- Holds two screw-conveyor bearing housings and their gearmotor in line behind a heated tub.
- Datum: midway between the conveyor axes; x across, v up, y rearward along the axes.
- Between: tub wall and motor face at y 9, housing flanges at y 12.
- Housings at x ±40, v 0: pilot 31.5 mm; M3 at three places on a 42 mm circle, one straight below.
- Motor: shaft 15 mm at x 40, v −88; four M5 on a 94 mm circle about x 40, v −103; 1.8 kg, 120 mm long, forward.
- Tub: M4 screws from the front at x ±28, v 29.
- Uprights: inner faces at x ±125; M4 screws from outside at y −2, v 20, −60 and −135.
- On the rear, M3 feet 2 mm thick: guard at (±92, 0) and (−20, −110); terminal block at (−108, −105) and (−34, −105).
- Peak motor torque 9.6 N m; tooth force 200 N. 2,000 a year.

Three gears must mesh, so the places of all three axes are cut in one sheet in one laser setting. In assembly the distance between the two screws can then change only by their housings' play, 0.2 mm at most either way; the motor can shift 0.25 mm in its 5.5 mm holes before it is tightened. The neighbours leave exactly 3 mm, which sets the thickness.

The housings' holes are 31.7 mm, a play of 0.1 mm all round, so the plate centres the housings. The motor's shaft has a 20 mm hole and touches nothing. The tooth force acts at v −40, 63 mm above the middle of the motor's four screws, so each takes 200 × 0.063 / (4 × 0.047) = 67 N from the moment and 200 / 4 = 50 N directly: about 120 N at worst, which is little for an M5.

The plate is 250 mm wide and runs from v −150 to 37, which covers the motor's flange and the tub's screws. Each side is folded 22 mm forward. The folds give the uprights a face to screw to and stiffen the plate against the motor, whose overhang brings about 1 N m.

Only one side of most joints can be reached once the tub is in. So the M3 places get pressed-in studs in 3 mm holes, and the M4 ones self-clinching nuts in 5.4 mm holes. Galvanised sheet does in this dry bay.

The part in build123d (millimetres):

```python
"""Gear plate."""

from math import cos, radians, sin, tan
from build123d import *

SCREW_X = 40
FRAME_T, UPRIGHT_X = 3, 125
HOUSING_PCD = 42
HOUSING_PILOT = (31.5, 9.5)
MODULE = 2
SCREW_TEETH = 40
MOTOR_TEETH = 48
MOTOR_DROP = MODULE * (SCREW_TEETH + MOTOR_TEETH) / 2
MOTOR_OFFSET = 15
MOTOR_PCD = 94
MOTOR_FACE = 9
GUARD_STUDS = [(-92, 0), (92, 0), (-20, -110)]
TUB_SCREWS, GEAR_PLATE_SCREWS = [(-28, 29), (28, 29)], [(-2, v) for v in (20, -60, -135)]
BLOCK_AT = (-71, -105)
BLOCK_STUDS = 74
M3, M4, M5, M6 = 3, 4, 5, 6
CLEAR = {M3: 3.4, M4: 4.5, M5: 5.5, M6: 6.6}
CLINCH = 5.4
SIDES = (-1, 1)


def profile(*corners):
    """A face through the corners (a, b) or (a, b, radius)."""
    points, marks = [Vector(*c[:2]) for c in corners], []
    for k, (corner, point) in enumerate(zip(corners, points)):
        back, ahead = (points[k - 1] - point).normalized(), (points[(k + 1) % len(points)] - point).normalized()
        if len(corner) < 3 or corner[2] <= 0:
            marks.append([point])
            continue
        half, r = radians(back.get_angle(ahead)) / 2, corner[2]
        marks.append([point + back * r / tan(half), point + (back + ahead).normalized() * (r / sin(half) - r), point + ahead * r / tan(half)])
    edges = []
    for mark, following in zip(marks, marks[1:] + marks[:1]):
        if len(mark) == 3:
            edges.append(Edge.make_three_point_arc(*mark))
        if (following[0] - mark[-1]).length > 1e-6:
            edges.append(Edge.make_line(mark[-1], following[0]))
    return Face(Wire(edges))


def grown(corners, by):
    """Anticlockwise corners, with every side moved outward."""
    points, moved = [Vector(*c[:2]) for c in corners], []
    for k, (corner, point) in enumerate(zip(corners, points)):
        a, b = (point - points[k - 1]).normalized(), (points[(k + 1) % len(points)] - point).normalized()
        place = point + Vector(a.Y + b.Y, -a.X - b.X) * by / (1 + a.dot(b))
        radius = len(corner) > 2 and corner[2] and max(corner[2] + (by if a.cross(b).Z > 0 else -by), 0.3)
        moved.append((place.X, place.Y, radius))
    return moved


def oblong(x0, x1, y0, y1, r=0):
    return [(x0, y0, r), (x1, y0, r), (x1, y1, r), (x0, y1, r)]


def lofted(*sections, on=Plane.XY):
    """A ruled solid through (face, height) pairs."""
    return Solid.make_loft([on.offset(height) * face.outer_wire() for face, height in sections], ruled=True)


def pad(corners, start, end, draft=0, on=Plane.XY):
    """The outline extruded from start to end, narrowing by the draft angle."""
    if not draft:
        return Solid.extrude(on.offset(start) * profile(*corners), on.z_dir * (end - start))
    return lofted((profile(*corners), start), (profile(*grown(corners, -abs(end - start) * tan(radians(draft)))), end), on=on)


def peg(at, d, start, end, draft=0, on=Plane.XY):
    """A round boss or hole from start to end, narrowing by the draft angle."""
    seat, length = Plane(on.from_local_coords((*at, start)), on.x_dir, on.z_dir * (1 if end > start else -1)), abs(end - start)
    return Solid.make_cone(d / 2, d / 2 - length * tan(radians(draft)), length, seat) if draft else Solid.make_cylinder(d / 2, length, seat)


def cut(*tools):
    add(list(tools), mode=Mode.SUBTRACT)


def flange(corner, out, up, width, height, t):
    """Folds a flange at a sheet's edge, inside radius t, with a relief at each end. corner: the middle of the sharp outer edge."""
    on, r = Plane(corner, out, Vector(out).cross(Vector(up))), 2 * t
    cut(pad(oblong(-r, t, -t, r), -width / 2, width / 2, on=on), *(pad(oblong(-r - t / 2, t, -0.1, t + 0.1), side * width / 2, side * (width / 2 + t), on=on) for side in SIDES))
    add(pad([(-r, 0), (0, 0, r), (0, height), (-t, height), (-t, t, t), (-r, t)], -width / 2, width / 2, on=on))


def bolt_circle(at, d, count, first):
    return [(at[0] + d / 2 * cos(radians(first + 360 * k / count)), at[1] + d / 2 * sin(radians(first + 360 * k / count))) for k in range(count)]


SIDE = Plane.YZ  # (y, z), heights along +x
FRONT = Plane.XZ  # (x, z), heights along -y
SCREW_MOTOR_SCREWS = bolt_circle((SCREW_X, -MOTOR_DROP - MOTOR_OFFSET), MOTOR_PCD, 4, 45)
PLATE_STUDS = GUARD_STUDS + [(BLOCK_AT[0] + side * BLOCK_STUDS / 2, BLOCK_AT[1]) for side in SIDES]

face, t = MOTOR_FACE + FRAME_T, FRAME_T
with BuildPart() as plate:
    add(pad(oblong(-UPRIGHT_X, UPRIGHT_X, -150, 37), -face, -MOTOR_FACE, on=FRONT))
    for side in SIDES:
        flange((side * UPRIGHT_X, face, -56.5), (side, 0, 0), (0, -1, 0), 187, 22, t)
    through = lambda places, d: cut(*(peg(at, d, -face - 1, -MOTOR_FACE + 1, on=FRONT) for at in places))
    through([(side * SCREW_X, 0) for side in SIDES], HOUSING_PILOT[0] + 0.2)
    through([at for side in SIDES for at in bolt_circle((side * SCREW_X, 0), HOUSING_PCD, 3, 270)] + PLATE_STUDS, M3)
    through(TUB_SCREWS, CLINCH)
    through([(SCREW_X, -MOTOR_DROP)], 20)
    through(SCREW_MOTOR_SCREWS, CLEAR[M5])
    cut(*(peg(at, CLINCH, -130, 130, on=SIDE) for at in GEAR_PLATE_SCREWS))

result = plate.part
```
